- The upper half of a clamp that holds the stern of a clear tubular hull on its frame, under water.
- Datum: the hull's axis, y up, z aft from the middle of the clamp.
- Tube: outside radius 57.5 mm. A felt strip 2 mm thick lies between tube and clamp from z = −14 to +6, and should be pressed to 1.5 mm.
- Lower half: 30 mm wide, with flat ears at y = 0 out to x = ±72.5. M4 threads at x = ±68, z = ±10, open upward.
- The end flange's collar, radius 58.7 mm, must slide out aft with the clamp shut.
- Beside the ears stand the upright ducts of two lift thrusters: outside radius 36 mm, axes at x = ±100, z = −38.5, tops at y = 12.
- Load: someone may lift the vehicle by its hull, so 56 N upward on this clamp.
- One for each vehicle, 20 a year.

Two neighbours settle the bore. Felt pressed to 1.5 mm on the tube gives 57.5 + 1.5 = 59 mm radius, and that also lets the 58.7 mm collar pass with 0.3 mm to spare. The bore therefore runs plain from end to end.

For 20 a year I print it in PA12, which needs no tool and stands the water. The ring is 30 mm wide like the lower half and 4 mm thick at its sides. 56 N puts a pull of 28 / (4 × 30) = 0.23 MPa in each side. The screws stand 68 − 61 = 7 mm outside the side's middle, and if the side takes all of that lever, it bends with 28 × 7 / (30 × 4² / 6) = 2.5 MPa. Together that is 2.7 MPa, little for PA12, which bears some 40. The top is a flat, 48 mm wide, at 67 mm.

The ears are 7.5 mm thick and close face to face on the lower ones. The four M4 screws, in 4.5 mm holes, then press the felt by a set amount and bend nothing. 1.5 mm fillets join ears and ring.

Left square, the ears' fore corners, at x = ±72.5, z = −15, would lie √(27.5² + 23.5²) = 36.17 mm from the axes of the lift ducts. That would leave a gap of 0.17 mm, less than the scatter of a print, and the cap could jam on a duct. The upright edges of both fore corners therefore have a 1.5 mm chamfer, which opens the gap to √(27.5² + 25²) − 36 = 1.2 mm. The lower half's ears come as near the ducts, so I ask its designer for the same 1.5 mm chamfer on their fore corners.

CAD program (FreeCAD, mm):

```python
"""Clamp cap. About the hull's axis, y up. Its ears close on the saddle's, so the screws squeeze the liner and bend nothing."""

import math
import FreeCAD as App
import Part
from FreeCAD import Vector

CLEAR = {2: 2.4, 2.5: 2.9, 3: 3.4, 4: 4.5}  # clearance holes
CORNERS = ((1, -1), (-1, -1), (1, 1), (-1, 1))  # signs of x and z for the four screws
FLANGE_COLLAR = (58.7, 3.5)
CLAMP_W, CLAMP_R, CLAMP_TOP, CLAMP_FLAT = 30, 63, 67, 24
CLAMP_PLAY = 0.3  # round the flange's collar
CLAMP_BORE_R = FLANGE_COLLAR[0] + CLAMP_PLAY
EAR_X, EAR_T, EAR_SCREW_X, CLAMP_PITCH, EAR_FILLET = 72.5, 7.5, 68, 20, 1.5
EAR_CHAMFER = 1.5  # on the ears' fore corners, to clear the lift ducts


def polar(radius, angle):
    return radius * math.cos(math.radians(angle)), radius * math.sin(math.radians(angle))


def four(x, y):
    return [(sx * x, sy * y) for sx, sy in CORNERS]


def tangent(point, centre, radius, side):
    """Where a line from the point touches the circle."""
    dx, dy = point[0] - centre[0], point[1] - centre[1]
    x, y = polar(radius, math.degrees(math.atan2(dy, dx) + side * math.acos(radius / math.hypot(dx, dy))))
    return centre[0] + x, centre[1] + y


def line(a, b, sx=1):
    z = -CLAMP_W / 2
    return Part.LineSegment(Vector(sx * a[0], a[1], z), Vector(sx * b[0], b[1], z)).toShape()


def arc(a, b, c, sx=1):
    z = -CLAMP_W / 2
    return Part.Arc(*[Vector(sx * p[0], p[1], z) for p in (a, b, c)]).toShape()


CLAMP_CORNER = (CLAMP_FLAT, CLAMP_TOP)
CLAMP_TOUCH = tangent(CLAMP_CORNER, (0, 0), CLAMP_R, -1)
EAR_HOLES = four(EAR_SCREW_X, CLAMP_PITCH / 2)

# fillet between the ring and the ear's top
fillet_y = EAR_T + EAR_FILLET
fillet_x = math.sqrt((CLAMP_R + EAR_FILLET) ** 2 - fillet_y ** 2)
fillet_angle = math.degrees(math.atan2(fillet_y, fillet_x))
fillet_end = polar(CLAMP_R, fillet_angle)


def clamp_crown():
    """The clamp cap's outside: a ring with a flat top on two slopes."""
    touch_angle = math.degrees(math.atan2(CLAMP_TOUCH[1], CLAMP_TOUCH[0]))
    middle = polar(CLAMP_R, (fillet_angle + touch_angle) / 2)
    return [
        arc(fillet_end, middle, CLAMP_TOUCH),
        line(CLAMP_TOUCH, CLAMP_CORNER),
        line(CLAMP_CORNER, (-CLAMP_FLAT, CLAMP_TOP)),
        line(CLAMP_CORNER, CLAMP_TOUCH, -1),
        arc(CLAMP_TOUCH, middle, fillet_end, -1),
    ]


def clamp_half(outside, mouth):
    """The upper half of a clamp, z toward the hull's end. At the stern its mouth lets the collar pass."""
    dx, dy = polar(EAR_FILLET, 225 + fillet_angle / 2)
    fillet_middle = (fillet_x + dx, fillet_y + dy)
    edges = [
        line((mouth, 0), (EAR_X, 0)),
        line((EAR_X, 0), (EAR_X, EAR_T)),
        line((EAR_X, EAR_T), (fillet_x, EAR_T)),
        arc((fillet_x, EAR_T), fillet_middle, fillet_end),
        *outside,
        arc(fillet_end, fillet_middle, (fillet_x, EAR_T), -1),
        line((fillet_x, EAR_T), (EAR_X, EAR_T), -1),
        line((EAR_X, EAR_T), (EAR_X, 0), -1),
        line((EAR_X, 0), (mouth, 0), -1),
        arc((-mouth, 0), (0, mouth), (mouth, 0)),
    ]
    plan = Part.Face(Part.Wire(edges))
    return plan.extrude(Vector(0, 0, CLAMP_W))


mouth = CLAMP_BORE_R

part = clamp_half(clamp_crown(), mouth)
fore_corners = [
    e for e in part.Edges
    if abs(abs(e.CenterOfMass.x) - EAR_X) < 0.01 and abs(e.CenterOfMass.z + CLAMP_W / 2) < 0.01
]
part = part.makeChamfer(EAR_CHAMFER, fore_corners)
for x, z in EAR_HOLES:
    part = part.cut(Part.makeCylinder(CLEAR[4] / 2, EAR_T + 2, Vector(x, -1, z), Vector(0, 1, 0)))

result = part
Part.show(result)
```
